Forty a year of these shafts are needed for the roll joints of a hand exoskeleton. Each clamps a stack together, turns with it, and shows its angle to a magnetic sensor.

Measured along the shaft from the outer face of the first bearing, in mm:

- The stack: bearing 3, spacer 1.5, bearing 3, steel bush 5.5, then an M3 lock nut 4 high. All bores suit a 3 mm shaft.
- The first bearing's inner ring is 4.3 in outside diameter. Nothing that turns may touch its shield or outer ring.
- On the other side, the sensor board's face is 6.5 from the bearing. The chip and its air gap need 1.5 of that.
- The magnet is a disc 4 × 1.5, and is bonded on.
- The housing round this end has a bore of 6.6.
- The joint must be tightened, and retightened later, with the magnet in place.
- Bending in use: 0.15 Nm. The magnet's field shouldn't be drawn aside.

The sensor's place fixes the magnet's end at 6.5 − 1.5 = 5 mm from the bearing. The head is 4.5 mm long with a 4.1 mm seat 1 mm deep, so the magnet stands 0.5 mm proud and ends where it should.

A slot or socket in that end would be covered by the magnet. I make the head a hexagon, 5 mm across flats, so a socket wrench goes round the magnet once the housing is off. It measures 5.8 mm across corners and turns freely in the 6.6 mm bore. Starting from hexagon bar, the flats need no milling, and the rest is turned.

Under the head a step 4.2 mm in diameter and 0.3 mm high bears on the inner ring only. The shank is 17.5 mm long: 13 mm of stack, 4 mm of nut and 0.5 mm to spare, with M3 thread at the tip. At 3.00 mm it wouldn't slide into the bearings, whose bores are 2.992 to 3.000 mm. I draw it at 2.99 mm and have it turned to 2.985–2.990 mm, which leaves 0.002 to 0.015 mm of clearance. Bending gives at most 150 / (π × 2.985³ / 32) = 57 MPa, which is modest for 303. This steel cuts well and is barely magnetic.

The model, in CadQuery:

```python
"""Roll shaft. Its hexagon head takes a socket wrench with the magnet in place."""

import math
import cadquery as cq

BEARING_BORE = 3  # 683
PIN_SLIDE = 0.01  # the shank is this much under its bearings' bore; turned to 2.985-2.990
MAGNET_SEAT_D = 4.1
MAGNET_SEAT = 1
CUP_STEP = 0.3
SPACER_D = 4.2
SHAFT_HEAD_L = 4.5
SHAFT_L = 17.5
SHAFT_FLATS = 5

d = BEARING_BORE - PIN_SLIDE
head = (
    cq.Workplane("XY", origin=(0, 0, CUP_STEP))
    .polygon(6, SHAFT_FLATS / math.cos(math.pi / 6))
    .extrude(SHAFT_HEAD_L - CUP_STEP)
)
shaft = (
    cq.Workplane("XY")
    .circle(d / 2)
    .extrude(-SHAFT_L)
    .faces("<Z")
    .chamfer(0.4)
    # the step under the head, which bears on a bearing's inner ring only
    .faces(">Z")
    .workplane()
    .circle(SPACER_D / 2)
    .extrude(CUP_STEP)
    .union(head)
    .faces(">Z")
    .workplane()
    .hole(MAGNET_SEAT_D, MAGNET_SEAT)
)

result = shaft
```
